- Seals the joint between two painted metal halves of an actuator's gearbox to IP54.
- Joint outline, from the screw axis: 40 mm wide, round R20 about a point 35 mm to one side, flat 20 mm to the other side with two 8.5 mm corner chamfers.
- The halves have walls 2 mm thick at the joint. Metal lands keep them 0.8 mm apart; these lands start 2.3 mm inside the outline.
- Three M4 screws, all inside the sealing line, close the joint.
- In the round end, at 45° to the long axis, one half's wall has a notch for the cable, 8.6 mm wide at the joint. A strain relief of soft TPE fills it flush with the joint face, and the ring runs across it.
- Gear grease inside, splashes outside, -20 to +75 °C.
- 50,000 a year, laid in by hand.

The gap is fixed at 0.8 mm, so thickness alone sets the squeeze. A 1 mm sheet is compressed by 20%, enough to follow cast and painted faces without loading the three screws much. Across the cable's notch the ring bears on the soft strain relief, which gives with it, so the squeeze there is less than 20%. That is the joint's weakest spot against splashes; the first closed gearboxes must be sprayed there and opened to look for water.

Nitrile stands the grease and the temperature range. As a flat ring it is die-cut from sheet, which needs only a cheap steel-rule die.

The ring follows the full 75 x 40 mm outline and is 2.2 mm wide. That covers the 2 mm wall and, as laid, is nominally 0.1 mm clear of the lands; rubber on a land would hold the joint open. A steel-rule die doesn't cut to 0.1 mm, so the ring is fitted round the lands by hand, and stretches a little where it is tight. Rubber keeps its volume: squeezed, the ring widens to about 2.2 / 0.8 = 2.75 mm, comes up against the sides of the lands and spreads outward instead. Since the screws lie inside the line, the ring needs no holes, and it has the same width all round.

The model, in build123d:

```python
"""Gearbox gasket."""

import math
from build123d import *

BOX_W = 40
BOX_NOSE = 20
BOX_CHAMFER = 8.5
MOTOR_X = -35
GASKET_T, GASKET_W = 1, 2.2  # 50 Shore A, squeezed 20% to the seam


def box_outline(inset=0):
    """The gearbox: round at the motor, chamfered at the tube."""
    half, nose = BOX_W / 2 - inset, BOX_NOSE - inset
    cut = BOX_CHAMFER - inset * (2 - math.sqrt(2))
    with BuildSketch() as outline:
        with BuildLine():
            Polyline((MOTOR_X, -half), (nose - cut, -half), (nose, cut - half), (nose, half - cut), (nose - cut, half), (MOTOR_X, half))
            ThreePointArc((MOTOR_X, half), (MOTOR_X - half, 0), (MOTOR_X, -half))
        make_face()
    return outline.sketch


with BuildPart() as gasket:
    with BuildSketch():
        add(box_outline())
        add(box_outline(GASKET_W), mode=Mode.SUBTRACT)
    extrude(amount=GASKET_T)

result = gasket.part
```
